The sides of a steel-clad floor panel need a finish that hides metal and protects the covering's edge. Datum: the joint line at walking level; y points into the panel and z down.

- Lies against a steel wall and, above z = 1.5 mm, the covering's edge. The surface behind it is the plane that starts at y = 0.7 mm at the top and moves inward by 4 degrees with depth. The covering's edge is upright, at y = 0.8 mm, and meets this plane only at its foot.
- The next panel is the same, mirrored about the joint line. The two must not rub below the top edge.
- The panel's underside is at z = 28.1 mm and rests on supports, which this part must not touch. Ribs on the supports, 2.3 mm wide at the foot, rise 5 mm above the underside along the joint line.
- Four pieces meet at the corners of a panel 599.8 mm wide.
- Self-extinguishing; withstands knocks when panels are lifted.
- 400,000 a year.

There is 0.7 mm between the panel's side and the joint line. A strip 0.5 mm thick and a hot-melt film of about 0.1 mm, which steel does not soak up, leave 0.1 mm, so two neighbours stand 0.2 mm apart. A strip 0.6 mm thick would leave no room for the glue: the films on the two panels would close the gap.

Its section is a plain parallelogram that follows the 4 degree slope. The lower edge lies 1.9 mm further in than the upper one, so neighbouring panels can touch only at the top. The strip is 27.3 mm high and stops 0.8 mm above the underside, clear of the supports. Its lower edge is 2.0 mm from the joint line, where the ribs reach 1.0 mm, so it clears them by 1 mm.

One section along the whole length suits extrusion. I choose ABS of a V0 grade, which is tough and self-extinguishing, and glue it on with hot melt. The pieces are 599.8 mm long at the outer top edge. They are drawn with mitred ends, so that four of them close round the corners; an edge bander would butt and trim them instead.

CAD program (CadQuery, mm):

```python
"""Edge strip. Extruded lipping; the origin is the middle of its outer top edge, 0.1 mm inside the joint line, and z points up."""

from math import radians, tan
import cadquery as cq

MODULE, JOINT = 600, 0.2                # EN 12825 floor grid, and the gap between neighbours
PANEL_W = MODULE - JOINT
COVER_T, CORE_T, SHEET_T = 1.5, 25, 0.8  # vinyl on a board that a steel tray and lid enclose
PANEL_T = COVER_T + CORE_T + 2 * SHEET_T
EDGE_T = 0.5                            # leaves 0.1 for the hot melt behind it
SIDE_SLOPE = 4                          # neighbours meet only along the top edge
SLOPE = radians(SIDE_SLOPE)
EDGE_H = PANEL_T - SHEET_T  # ends above the underside, so that only steel bears on the supports
LEAN = EDGE_H * tan(SLOPE)
EDGE_SECTION = [(0, 0), (LEAN, -EDGE_H), (LEAN + EDGE_T, -EDGE_H), (EDGE_T, 0)]

# 45 degree mitres, meeting at the middle of the panel
mitres = (
    cq.Workplane("XY")
    .polyline([(-PANEL_W, -PANEL_W / 2), (PANEL_W, -PANEL_W / 2), (0, PANEL_W / 2)])
    .close()
    .extrude(PANEL_T, both=True)
)

strip = (
    cq.Workplane("YZ")
    .polyline(EDGE_SECTION)
    .close()
    .extrude(PANEL_W / 2, both=True)
    .intersect(mitres)
)

result = strip
```
